- Keeps a track sprocket on its axle and covers the axle's end. It is seen from outside.
- Twenty a year.
- Datum: the outer face of the sprocket's hub, 52 mm across with a 20 mm bore. The bore's mouth is chamfered 0.8 mm, and a keyway 6 mm wide opens in the face, out to 12.8 mm from the axis.
- The axle's end lies 0.5 mm below that face and has an M8 thread on its axis, 14 mm deep.
- Outward push from the sprocket when the vehicle skids round: up to 650 N.
- Room: 10 mm outward from the hub's face, where the track's edge ends. Nothing may stand out to catch on door frames.
- Floor dirt, damp, wiping down.

The cap has to bridge a 20 mm bore and bear on the hub around it. A 40 mm disc does so with a ring about 9 mm wide between the chamfers, broken only by the keyway, and leaves the hub's rim visible.

A countersunk M8 screw keeps the outside flush. Its head needs about 5 mm of depth, so the disc is 6 mm thick; some 1.1 mm of straight 9 mm hole remains between the cone and the 0.4 mm chamfer at the hole's inner mouth. The cap stays 4 mm inside the room allowed.

The push is small for this section: 650 N over the full thickness at the bore's edge, π × 20 × 6 mm, is under 2 MPa. The screw loads the cap far more. Tightened to 10 N m, it pulls with about 10 / (0.2 × 0.008) = 6.3 kN, some 4 mm inside the edge that the cap rests on, and so dishes the disc. That gives about 95 MPa of bending beside the head, and the wedging of its cone adds some 30 MPa. Aluminium 6061-T6 yields at 240 MPa or more, so it is enough at that torque. The 25 N m that is usual for an M8 screw of class 8.8 would bring some 310 MPa and leave the cap dished, so the fitting instructions must give 10 N m. It is turned from bar in two settings, the second for the face that bears on the hub and the hole's mouth there, with both rims chamfered 0.4 mm, and painted black against damp.

The part in CadQuery (millimetres):

```python
"""Hub cap."""

import cadquery as cq

CLEAR = {2: 2.4, 3: 3.4, 4: 4.5, 5: 5.5, 6: 6.6, 8: 9, 12: 13}  # ISO 273, medium; fine for M12
SUNK = 2.24  # ISO 10642: head over thread
EASE = 0.4
HUB_CAP_D = 40
HUB_CAP_T = 6


def make_hub_cap():
    return (
        cq.Workplane("XY")
        .circle(HUB_CAP_D / 2)
        .extrude(HUB_CAP_T)
        .edges("%CIRCLE")
        .chamfer(EASE)
        .faces(">Z")
        .workplane()
        .cskHole(CLEAR[8], SUNK * 8, 90)
        .faces("<Z")
        .edges(cq.selectors.RadiusNthSelector(0))
        .chamfer(EASE)
    )


result = make_hub_cap()
```
